Wrist cables pass through a hollow reducer on a robot's roll axis and need a guard against its input hub, which spins round them at about 2,060 rpm. With distances taken from the reducer's output face, the output has a 27 mm bore for the first 6 mm behind that face, and the hub a 29 mm bore from there to 71 mm behind it. In front, a steel ring is screwed to the output; it has a pocket 35 mm across and 4 mm deep against the face, then a 27 mm bore. The guard turns with the output, ±180° against cables that are tied further back, and should leave them as much room as it can; 1,000 a year are needed.

Cables will rub and twist inside, so I choose acetal: it is slippery, doesn't cut insulation and needs no lubricant. It is turned from rod.

The outside is 26.9 mm, which slides into the output's 27 mm bore and stays about 1 mm clear of the spinning hub. A 22 mm bore leaves a wall of 2.45 mm, enough for a guard that carries only the cables' rubbing.

A flange 34 mm across and 3.9 mm thick sits in the ring's pocket. It is trapped between ring and output, so the tube needs no screws, and with 0.1 mm to spare it doesn't hold the two steel faces apart. To the rear the tube reaches 76 mm, 5 mm past the hub's end, so that no cable can touch a moving edge. Both ends of the bore have 1.5 mm chamfers, because the twisting cables bear there.

The model, in build123d:

```python
"""Roll tube, about z. The reducer's output face is z = 2, under the flange; the ring lies toward +z, and the hub toward -z."""

import math
from build123d import *

TAP_DRILL = {3: 2.5, 4: 3.3, 5: 4.2, 6: 5, 8: 6.8, 10: 8.5, 12: 10.2, 14: 12}
STACK = 0.1  # a trapped flange is so much thinner than its recess, so that the screwed faces seat
LEAD_IN = 0.5


def cutter(profile):
    """The room that a turning tool of this profile clears, about z."""
    return Solid.revolve(Face(Wire.make_polygon([(r, 0, z) for r, z in profile])), 360, Axis.Z)


def drill(*groups):
    tools = []
    for holes in groups:
        pilot = TAP_DRILL[holes.d] if holes.kind == "tapped" else holes.d - 0.2 * (holes.kind == "reamed")
        tip = [(pilot / 2, -holes.depth), (pilot / 2, -holes.drilled)] if holes.drilled > holes.depth else []
        tool = cutter([(0, holes.above), (holes.d / 2, holes.above), (holes.d / 2, -holes.depth), *tip, (0, -holes.drilled - 0.3 * pilot * holes.pointed)])
        tools += [place * tool for place in holes.places]
    add(tools, mode=Mode.SUBTRACT)


def chamfered(profile):
    """A turned profile of (radius, z) corners; a third number chamfers that corner."""
    points = []
    for k, p in enumerate(profile):
        if len(p) == 2:
            points.append(p)
            continue
        for q in (profile[k - 1], profile[(k + 1) % len(profile)]):
            share = p[2] / math.dist(p[:2], q[:2])
            points.append((p[0] + (q[0] - p[0]) * share, p[1] + (q[1] - p[1]) * share))
    return points


def turn(profile, plane=Plane.XY, mode=Mode.ADD):
    """Revolves a profile about the plane's normal."""
    section = Face(Wire.make_polygon([plane.from_local_coords((r, 0, z)) for r, z in chamfered(profile)]))
    revolve(section, Axis(plane.origin, plane.z_dir), mode=mode)


RING_RECESS = 2
J4_TUBE_BORE = 22
J4_TUBE = 27
J4_TUBE_FLANGE = 34
ROLL_TUBE = [(J4_TUBE_BORE / 2, -74, 1.5), (J4_TUBE / 2 - 0.05, -74, LEAD_IN), (J4_TUBE / 2 - 0.05, RING_RECESS), (J4_TUBE_FLANGE / 2, RING_RECESS),
             (J4_TUBE_FLANGE / 2, RING_RECESS + 4 - STACK, LEAD_IN), (J4_TUBE_BORE / 2, RING_RECESS + 4 - STACK, 1.5)]
profile = ROLL_TUBE
holes = ()

with BuildPart() as piece:
    turn(profile)
    if holes:
        drill(*holes)

result = piece.part
```
